- Fills the side wing of a cargo carrier's load deck, flush with the steel tubes round it.
- Datum: the rear inner corner of the opening, x forward, y outward. The rear tube lies along x = 0, the inner tube along y = 0 and the outer tube along y = 160 mm.
- The front tube slants from x = 1,421 at y = 0 to x = 1,287 at y = 160.
- Two bearers, 20 mm wide, cross below at x = 398 and x = 886.
- Load: cargo spread at 2.7 kPa. Strap hooks pass through the panel; water and mud must fall through.
- The vehicle has a right and a left wing, mirror images of each other; 60 panels a year.

The panel must carry spread cargo over a 160 mm span and be open enough for hooks and mud. I laser cut it from 2 mm S235, which welds to the tubes. It is flat with no face of its own, so the same piece turned over fits the other wing.

Thirty-six slots of 58 × 20 mm stand in three groups of twelve. The groups leave 196 mm of plain sheet between them, and the bearers pass under those fields. Bars 20 mm wide remain in every 78 mm of length. As a simple span the load gives 13 MPa in plain sheet, and × 78 ÷ 20 about 50 MPa in the bars.

The slots let hooks through, but the bars can't hold a tight strap. A pull of 1 kN in the middle of one bar gives 1,000 × 160 ÷ 4 ÷ 13.3 = 3,000 MPa, and still 750 MPa if four bars share it, against a yield point of 235. So I ask the bearers' designer for a strap bar on each wing: a 22 × 3 mm tube of S355, like the lashing rails, 468 mm long and welded between the two bearers. It runs at y = 108 mm, under the 22 mm strip between the outer two rows of the middle group, and covers no slot. A hook goes down through one row and grips the tube from below. The same pull gives it 1,000 × 468 ÷ 4 ÷ 753 = 155 MPa, against a yield point of 355. It bends by 1.2 mm and lies 3 mm below the sheet, so it doesn't lift the panel.

Under the front and rear groups the tyres turn 51 mm below the sheet, where a slack hook can reach them. There the straps go to the lashing rails, the 22 mm tubes above the outer tube. The 35 mm strip along the inner tube is stencilled "No straps in these slots" beside the front and rear groups, and "Hook round the bar below" beside the middle one. This is done after welding and painting, as either face may lie on top. Only these markings keep hooks off the bare sheet and away from the tyres.

Neither the strap bar nor the markings are in the model yet: it has only the bare panel. On a deck without the bar, the middle group is stencilled "No straps in these slots" too, and all straps go to the lashing rails.

The two long edges and the slanting one are set back 1 mm between short lands, 25 mm long on the sides and 22 at the front. The lands touch the tubes and take the stitch welds; the gaps between them stay open and drain.

CAD program (CadQuery, mm):

```python
"""Deck panel, drawn as the left one from the vehicle's middle: the brief's datum lies at x = -725, y = 315, and the underside at z = 0."""

import math
import cadquery as cq


def tan(a):
    return math.tan(math.radians(a))


THIN = 2
NOSE = 750
TAIL = -750
HALF_DECK = 500
HALF_HULL, CORNER_ANGLE = 290, 50
TUBE_W = 25
BAY_FRONT, BAY_REAR = NOSE - TUBE_W, TAIL + TUBE_W
WING_IN, WING_OUT = HALF_HULL + TUBE_W, HALF_DECK - TUBE_W
SLOT_L, SLOT_W, SLOT_PITCH = 58, 20, 78
SLOT_FIRST, SLOT_GROUP, SLOT_ROWS = 522, 488, (360, 402, 444)  # the strap bar asked for, 22 wide, is to run under the middle group, between the outer two rows
SEAM_GAP, CORNER_STITCHES, SIDE_STITCHES = 1, (4, 22), (10, 25)  # the deck panels' seams stand open between the welds: gaps, length of a weld


def corner_inside(y):
    """Where the slanting front tube's inner face crosses a line y from the vehicle's middle."""
    return BAY_FRONT - (y - HALF_HULL + TUBE_W * tan((90 - CORNER_ANGLE) / 2)) / tan(CORNER_ANGLE)


corners = [
    cq.Vector(BAY_REAR, WING_IN, 0),
    cq.Vector(corner_inside(WING_IN), WING_IN, 0),
    cq.Vector(corner_inside(WING_OUT), WING_OUT, 0),
    cq.Vector(BAY_REAR, WING_OUT, 0),
]
slots = [(SLOT_FIRST - g * SLOT_GROUP - k * SLOT_PITCH, y) for g in range(3) for k in range(4) for y in SLOT_ROWS]

panel = (
    cq.Workplane("XY")
    .polyline([(c.x, c.y) for c in corners])
    .close()
    .extrude(THIN)
    .cut(cq.Workplane("XY").pushPoints(slots).slot2D(SLOT_L, SLOT_W).extrude(THIN))
)
for start, end, (count, weld) in zip(corners, corners[1:], (SIDE_STITCHES, CORNER_STITCHES, SIDE_STITCHES)):
    edge = end - start
    pitch = (edge.Length - weld) / count
    gaps = (
        cq.Workplane(cq.Plane(origin=(start + end) * 0.5, xDir=edge, normal=(0, 0, 1)))
        .rarray(pitch, 1, count, 1)
        .rect(pitch - weld, 2 * SEAM_GAP)
        .extrude(THIN)
    )
    panel = panel.cut(gaps)

result = panel
```
